- Job: display base in which a toy robot and its remote stand side by side on a shop shelf or a desk.
- Datum: table level, midway between the robot's hips; x to the robot's left, y to its back.
- Robot, 640 g: its feet cover x -75 to 66 and y -48 to 46, one foot turned out. It stands on pads 4.5 mm below the foot shells. Its hands reach x = -114 and 96, 65 mm or more above the table.
- Remote, 85 g: 54 mm wide, 24.4 mm deep, 130 mm long plus an antenna. It stands on its lower end at the robot's left. Its keys start 63 mm up and must stay in view.
- Both lift straight out and must not fall forward.
- A label up to 85 mm wide goes on the front.
- Shelf space: 340 x 140 mm.
- Indoors; 60,000 a year.

The tray has to locate two loose objects and nothing more, so I make it as one injection moulding in HIPS, hollow underneath, with 2.4 mm walls and a single straight pull. It covers 301 x 126 mm.

The robot stands in a basin with a rim 38 mm high, which rises to 46 mm at the label. A foot well sinks another 6.5 mm into the basin's floor, to 9.5 mm above the table, and its edges keep the feet from sliding. It leaves 4 to 5 mm at the sides for the turned foot.

The remote's pocket is 79 mm high at the back but only 37.5 mm in front, so the keys stay in view. Its floor is tilted 10 degrees, square to the leaning remote, which therefore falls back against the rear wall. At the floor it has 1 mm of play on each side. The front carries a sunk panel 89 mm wide for the label.

Two spots are set by the mould. Behind the label, the hollow in the rim is 1.8 mm wide at the top of the crest. With the front and its panel 1.5 mm further back it would narrow to 0.35 mm, too thin for the steel that forms it. The wall between basin and pocket ends 33 mm above the table. Carried down to 24 mm, it would be 2 mm thick at its lower edge but 4.4 mm at the top, where it would sink and cool slowly. At its two ends the edge slopes down to 25 mm, because a level one would leave less than 1 mm in the corners where the pocket meets the rim.

The model, in CadQuery:

```python
"""Tray."""

import math
import cadquery as cq

TRAY_WALL = 2.4
SKIN_DRAFT = 1.5  # walls lean so that they leave the mould
REMOTE_LEAN = 10
FOOT_Z = 14
SOLE_T = 2
PAD_H = 2.5
REMOTE_AT = (142, 4, 13)
REMOTE_BACK = 11
TRAY_BASE, TRAY_RIM, TRAY_H = (-112.5, 108.5, -65.5, 60.5), (-106, 102.5, -62.5, 57), 38
BASIN_RIM, BASIN_FLOOR, FOOT_WELL, WELL_FLOOR = (-98, 95, -54, 49.5), 16, (-80, 70, -50.8, 46.8), FOOT_Z - SOLE_T - PAD_H
POCKET_BASE, POCKET_H, POCKET_FRONT_H, POCKET_SLOPE = (100, 188.5, -24, 46), 79, 37.5, (-11, 27)
POCKET_W, POCKET_FRONT = 60, -12
PARTITION_Z = 33  # the wall between basin and pocket ends there underneath, in a blunt edge
PLAQUE_X, PLAQUE_W, PLAQUE_BOTTOM, PLAQUE_SIDE, CREST_W, CREST_H = -2, 89, 12, 27, 68, 46


def tan(angle):
    return math.tan(math.radians(angle))


def polar(radius, angle):
    return radius * math.cos(math.radians(angle)), radius * math.sin(math.radians(angle))


def frustum(lower, z0, upper, z1, inset, radius, reach):
    """A block between two rectangles, carried on to the heights in reach; its far end and corners are rounded."""
    rings = []
    for z in reach:
        x0, x1, y0, y1 = (a + (b - a) * (z - z0) / (z1 - z0) + s * inset for a, b, s in zip(lower, upper, (1, -1, 1, -1)))
        points = [cq.Vector(x0, y0, z), cq.Vector(x1, y0, z), cq.Vector(x1, y1, z), cq.Vector(x0, y1, z)]
        rings.append(cq.Wire.makePolygon(points, close=True))
    block = cq.Workplane(obj=cq.Solid.makeLoft(rings, True))
    return block.edges().filter(lambda e: abs(e.Center().z - reach[0]) > 0.01).fillet(radius) if radius else block


def narrowed(block, by):
    return tuple(v + s * by for v, s in zip(block, (1, -1, 1, -1)))


def plaque(inset):
    """The sunk panel for the label; it is open upward."""
    half, corner = PLAQUE_W / 2, 8
    rise = PLAQUE_SIDE - 3 - PLAQUE_BOTTOM
    sweep = (half**2 + rise**2) / (2 * rise)  # radius of the lower edge
    centre = cq.Vector(0, PLAQUE_BOTTOM + sweep, 0)
    top = cq.Vector(half + 1, 60, 0)
    up = (top - cq.Vector(half, PLAQUE_SIDE - 3, 0)).normalized()
    side = cq.Vector(up.y, -up.x, 0)

    # centre of the rounded corner between the lower edge and the side
    start = top - side * corner
    gap = start - centre
    along = gap.dot(up)
    pivot = start - up * (along + math.sqrt(along**2 - gap.dot(gap) + (sweep - corner) ** 2))
    foot = (pivot - centre).normalized()

    plane = cq.Plane(origin=(PLAQUE_X, TRAY_RIM[2] + 0.2 + inset, 0), xDir=(1, 0, 0), normal=(0, *polar(1, 180 - SKIN_DRAFT)))
    rings = []
    for z in (0, 7):
        by = inset / 2 + z * tan(50)
        a = centre + foot * (sweep + by)
        m = pivot + (foot + side).normalized() * (corner + by)
        b = pivot + side * (corner + by)
        t = top + side * by
        ring = (
            cq.Workplane(plane)
            .workplane(offset=z)
            .moveTo(-t.x, t.y)
            .lineTo(-b.x, b.y)
            .threePointArc((-m.x, m.y), (-a.x, a.y))
            .threePointArc((0, PLAQUE_BOTTOM - by), (a.x, a.y))
            .threePointArc((m.x, m.y), (b.x, b.y))
            .lineTo(t.x, t.y)
            .close()
        )
        rings.append(ring.val())
    return cq.Workplane(obj=cq.Solid.makeLoft(rings, True))


def tray_skin(inset=0):
    """The solid tray; with an inset, the hollow under it."""
    low, x, y, z = -1 if inset else 0, *REMOTE_AT
    radius = (CREST_W**2 / 4 + (CREST_H - TRAY_H) ** 2) / (2 * (CREST_H - TRAY_H))

    tower = frustum(POCKET_BASE, 0, narrowed(POCKET_BASE, POCKET_H * tan(4.5)), POCKET_H, inset, 0, (low, POCKET_H - inset))
    scoop = (
        cq.Workplane("YZ")
        .polyline([(-40, POCKET_FRONT_H), (POCKET_SLOPE[0], POCKET_FRONT_H), (POCKET_SLOPE[1] + 14, POCKET_H + 14), (-40, POCKET_H + 14)])
        .close()
    )
    if inset:
        scoop = scoop.offset2D(inset, "intersection")
    tower = tower.cut(scoop.extrude(200))
    tower = tower.edges().filter(lambda e: e.Center().z > 0.01).fillet(3.5 - inset)

    # square to the remote, so that it stays leaning back
    floor = cq.Plane(origin=REMOTE_AT, xDir=(1, 0, 0), normal=(0, *polar(1, 90 - REMOTE_LEAN)))
    back = y + REMOTE_BACK / math.cos(math.radians(REMOTE_LEAN))
    seat = x - POCKET_W / 2 + 2, x + POCKET_W / 2 - 2, POCKET_FRONT + 1.5, back
    opening = x - POCKET_W / 2 - 1, x + POCKET_W / 2 + 1, POCKET_FRONT - 3, back + (POCKET_H - z) * tan(REMOTE_LEAN)
    pocket = frustum(seat, z, opening, POCKET_H, -inset, 2 + inset, (90, 2 - inset)).intersect(
        cq.Workplane(floor).workplane(offset=-inset - 0.1).rect(300, 300).extrude(200)
    )

    basin = frustum(narrowed(BASIN_RIM, 2), BASIN_FLOOR, BASIN_RIM, TRAY_H, -inset, 2 + inset, (60, BASIN_FLOOR - inset))
    crest_front, crest_back = TRAY_RIM[2] + 0.5 + inset / 2, BASIN_RIM[2] + 2
    crest = (
        cq.Workplane("XZ", origin=(PLAQUE_X, crest_front, CREST_H - radius))
        .circle(radius - inset)
        .extrude(crest_front - crest_back)
        .intersect(cq.Workplane("XY", origin=(0, -40, TRAY_H - 5)).box(120, 80, 65 - TRAY_H, centered=(True, True, False)))
        .cut(basin)
    )

    tray = frustum(TRAY_BASE, 0, TRAY_RIM, TRAY_H, inset, 3.5 - inset, (low, TRAY_H - inset)).cut(basin)
    if not inset:
        tray = tray.newObject(tray.faces(">Z").val().innerWires()[0].Edges()).fillet(2.8)
    tray = tray.union(tower).union(crest)
    if inset:
        # The way under the partition slopes down at both ends, which keeps the corners between pocket and rim thick enough
        y0, y1 = narrowed(POCKET_BASE, 6.5)[2:]
        spread = (PARTITION_Z + 2) * tan(15)
        way = (
            cq.Workplane("YZ")
            .polyline([(y0, PARTITION_Z), (y1, PARTITION_Z), (y1 + spread, -2), (y0 - spread, -2)])
            .close()
            .extrude(300)
        )
        tray = tray.union(tower.translate((-2 * inset, 0, 0)).intersect(way))
    tray = tray.cut(frustum(narrowed(FOOT_WELL, 0.6), WELL_FLOOR, FOOT_WELL, BASIN_FLOOR, -inset, 1 + inset, (BASIN_FLOOR + 1, WELL_FLOOR - inset)))
    tray = tray.cut(plaque(inset))
    tray = tray.cut(pocket)
    if not inset:
        # the mouth of the pocket
        wall = pocket.shells().val()

        def at_mouth(edge):
            if edge.BoundingBox().zmin < POCKET_FRONT_H - 3:
                return False
            return cq.Vertex.makeVertex(*edge.positionAt(0.5).toTuple()).distance(wall) < 0.01

        tray = tray.edges().filter(at_mouth).fillet(1.5)
    return tray


result = tray_skin().cut(tray_skin(TRAY_WALL))
```
